Three toothed discs in a stamp's repeat counter have to turn together on a shaft of 3.95 mm, and this part joins them for good. The discs are 1.0 mm thick with two 0.6 mm spacers between them. All have a hexagonal hole, 5.55 mm across flats, with corners rounded to 6.05 mm. Measured along the shaft from a side cheek, the pack lies from 2.35 to 6.55 mm, and a number wheel's face stands at 7.15 mm. A 0.3 mm shim lies against the cheek. Between cheek and pack a feeler must be able to swing in to 4.4 mm from the axis. The torque is about 50 N mm, in small steps, with a little oil. The machine uses one, so 30,000 a year.

A flange, a hexagon and an end that can be riveted over: that is a cold-headed part. I use C10C steel, which stays soft enough to stake, pierce it, ream the bore to 4.0 mm and blacken it.

The flange is 2 mm long and fills the space between shim and pack. Its 8.2 mm diameter, 4.1 mm from the axis, leaves the feeler free. The hexagon is 5.5 mm across flats and 4.2 mm long, exactly the pack. Its end is staked to a rim of 6.8 mm, 0.6 mm thick, which overlaps the last disc even at the corners.

Staking could squeeze the bore shut, so the last 1 mm inside the pack, and the rim, are bored to 4.4 mm. The remaining 5.2 mm is the bearing. Overall the hub is 6.8 mm long, which with the shim leaves 0.05 mm of float.

CAD program (OpenSCAD, mm):

```openscad
// Index hub. Its end is staked over the three index gears, which turn as one.
//
// z = 0 is the flange's face against the pack, 2.35 mm from the cheek; z points away from the cheek.

$fn = 96;

SHAFT_D = 4;
GEAR_T = 1;
SPACER_T = 0.6;
SPACER_D = 8.2;
FLANGE_L = 2;
HEXAGON = 5.5;
HEXAGON_D = 6;
// staked from it
RIM_D = 6.8;
RIM_T = 0.6;
RIM_BORE = 4.4;
RIM_ROOT = 1;
CLUSTER_L = 3 * GEAR_T + 2 * SPACER_T;

eps = 0.01;

module hexagon(length) {
    corner_r = HEXAGON / 2 / cos(30);
    linear_extrude(length)
        intersection() {
            circle(r = corner_r, $fn = 6);
            circle(d = HEXAGON_D);
        }
}

module rim() {
    translate([0, 0, CLUSTER_L])
        cylinder(d = RIM_D, h = RIM_T);
}

// The end is bored wider, so that staking leaves the bearing alone.
module bore() {
    translate([0, 0, -FLANGE_L - eps])
        cylinder(d = SHAFT_D, h = FLANGE_L + CLUSTER_L + RIM_T + 2 * eps);
    translate([0, 0, CLUSTER_L - RIM_ROOT])
        cylinder(d = RIM_BORE, h = RIM_ROOT + RIM_T + eps);
}

difference() {
    union() {
        translate([0, 0, -FLANGE_L])
            cylinder(d = SPACER_D, h = FLANGE_L);
        translate([0, 0, -eps])
            hexagon(CLUSTER_L + 2 * eps);
        rim();
    }
    bore();
}
```
